A hanging rack has two end frames, 2200 mm apart between centres, and this piece holds their tops at that distance. At each end it lies between two flat bars, 40 mm wide along its length, and vertical M6 screws pass through the whole stack at 9.5 mm either side of the frame's centre. It must keep the bars at least 30 mm apart, so that a spanner reaches the hanger nuts between them; the washers of those nuts can come within 14 mm of its centre line. In an earthquake it may have to push or pull 200 N. It should not sag visibly. The yearly need is 800, for cleanroom use.

This is a long, lightly loaded link, so flat bar is enough: 40 x 12 mm in 6063-T6, sawn to 2240 mm, drilled and anodised.

It stands on edge. That way its own weight bends it 0.9 mm over 2200 mm; laid flat it would sag almost 10 mm. The 40 mm height also gives the spanner its room, and the 12 mm thickness leaves 8 mm to the nearest washer.

As a strut it buckles sideways at about 810 N even if its ends could turn freely, four times the load.

The four screw holes, 6.6 mm, run through the full 40 mm height and leave 2.7 mm of metal on each side.

The part in FreeCAD (millimetres):

```python
"""Top tie."""

import FreeCAD as App
import Part
from FreeCAD import Vector

END_X = 1100                      # middle of an end frame
FRAME_T = 40
CLEAR = {4: 4.5, 5: 5.5, 6: 6.6}
POST_PORT = 9.5
TIE_L, TIE_T, TIE_H = 2 * END_X + FRAME_T, 12, 40
TIE_SCREWS = [(end + x, 0) for end in (-END_X, END_X) for x in (-POST_PORT, POST_PORT)]

tie = Part.makeBox(TIE_L, TIE_T, TIE_H, Vector(-TIE_L / 2, -TIE_T / 2, 0))
for x, y in TIE_SCREWS:
    tie = tie.cut(Part.makeCylinder(CLEAR[6] / 2, TIE_H + 2, Vector(x, y, -1)))

result = tie
Part.show(result)
```
